One of sixteen contact bridges that join a plug-in terminal to a fixed bar, eight side by side on each face.

- Datum: the bars' middle plane, and the point midway between the two contact lines.
- Terminal: face at 6 from the middle plane; contact line 15.5 ahead. It slides in and out, its edge chamfered 2.5.
- Fixed bar: face at 6, with a seat 1 deep, 10 long and 40.6 wide for the row of eight; contact line 15.5 behind.
- A spring tongue 1.5 thick presses with 35 N at the datum point, its edge 15 from the middle plane. The spring's back lies at 20.5, its riser 20.7 behind the datum.
- Current: 62 A each; 4.1 kA for 0.5 s in a fault.
- Indoors, up to about 100 °C.
- 288,000 a year.

At 288,000 a year the jaw should come off a press, so it is a flat profile in 5 mm copper, blanked in one stroke but for its notch. At 1.9 that is only 0.38 of the thickness, too narrow for a press tool to last, so it is sawn afterwards through a row of clamped jaws. Then they are tumbled and silvered 10 µm. Eight fill 40 of the 40.6 seat.

It touches in two places only. The nose has a radius of 6.5 and rides up the terminal's chamfer. The heel, radius 5, rocks in the seat, which also stops the jaw from being dragged out. Between them the underside stands 0.6 off the bars. With the spring midway, each end gets 17.5 N.

The tongue stands in a notch 1.9 wide, which keeps the jaw in place lengthwise. The notch leaves 8.4 x 5 = 42 mm² of copper, the smallest section between the contacts: 1.5 A/mm² in service, and about 32 K of rise in the fault. Behind the notch the back lies at 18.5, 2 under the spring.

CAD program (build123d, mm):

```python
"""Jaw. Drawn in the side view above the bars' middle: the nose bears on the plug-in terminal, the heel in the fixed bar's seat."""

from math import acos, atan2, cos, degrees, radians, sin
from build123d import *

def polar(radius, angle):
    return Vector(radius * cos(radians(angle)), radius * sin(radians(angle)))


def heading(way):
    return degrees(atan2(way.Y, way.X))


PLAY = 0.2
BAR_H = 12
JAW_T = 5
JAW_REACH = 15.5
JAW_BACK = 18.5
JAW_NOTCH = 15
LEAF_T = 1.5


def belt(*wheels):
    """The outline that runs anticlockwise round circles (centre, radius). A negative radius is a hollow, 0 a corner."""
    wheels = [(Vector(centre), radius) for centre, radius in wheels]
    pairs = list(zip(wheels, wheels[1:] + wheels[:1]))
    normals = [heading(b - a) - degrees(acos((ra - rb) / (b - a).length)) for (a, ra), (b, rb) in pairs]
    with BuildSketch() as sketch:
        with BuildLine():
            for k, ((a, ra), (b, rb)) in enumerate(pairs):
                come, go = normals[k - 1], normals[k]
                if ra:
                    turn = (go - come) % 360 if ra > 0 else -((come - go) % 360)
                    ThreePointArc(a + polar(ra, come), a + polar(ra, come + turn / 2), a + polar(ra, go))
                Line(a + polar(ra, go), b + polar(rb, go))
        make_face()
    return sketch.sketch


def outline(*corners, r=0):
    """A polygon of corners (u, v), rounded by r, or (u, v, radius)."""
    points, wheels = [Vector(*tuple(c)[:2]) for c in corners], []
    for k, corner in enumerate(corners):
        radius = corner[2] if isinstance(corner, tuple) and len(corner) > 2 else r
        come, go = heading(points[k] - points[k - 1]), heading(points[(k + 1) % len(points)] - points[k])
        turn = (go - come + 180) % 360 - 180
        radius = radius if turn > 0 else -radius
        wheels.append((points[k] + polar(radius / cos(radians(turn / 2)), come + turn / 2 + 90), radius))
    return belt(*wheels)


def about(middle, half):
    return middle - half, middle + half


def window(us, vs, r=0):
    (u0, u1), (v0, v1) = sorted(us), sorted(vs)
    return outline((u0, v0), (u1, v0), (u1, v1), (u0, v1), r=r)


def discs(d, *centres):
    with BuildSketch() as sketch:
        with Locations(*centres):
            Circle(d / 2)
    return sketch.sketch


def pierce(*sketches):
    extrude([face for sketch in sketches for face in sketch.faces()], 30, both=True, mode=Mode.SUBTRACT)


face = BAR_H / 2
with BuildPart() as jaw:
    with BuildSketch():
        add(discs(13, (-JAW_REACH, face + 6.5)))
        add(discs(10, (JAW_REACH, face + 4)))
        add(outline((-JAW_REACH, face + 0.6), (JAW_REACH, face + 0.6), (JAW_REACH + 2, face + 8), (8, JAW_BACK, 4), (-JAW_REACH, JAW_BACK)))
    extrude(amount=JAW_T)
    pierce(window(about(0, LEAF_T / 2 + PLAY), (JAW_NOTCH, JAW_BACK + 1)))

result = jaw.part
```
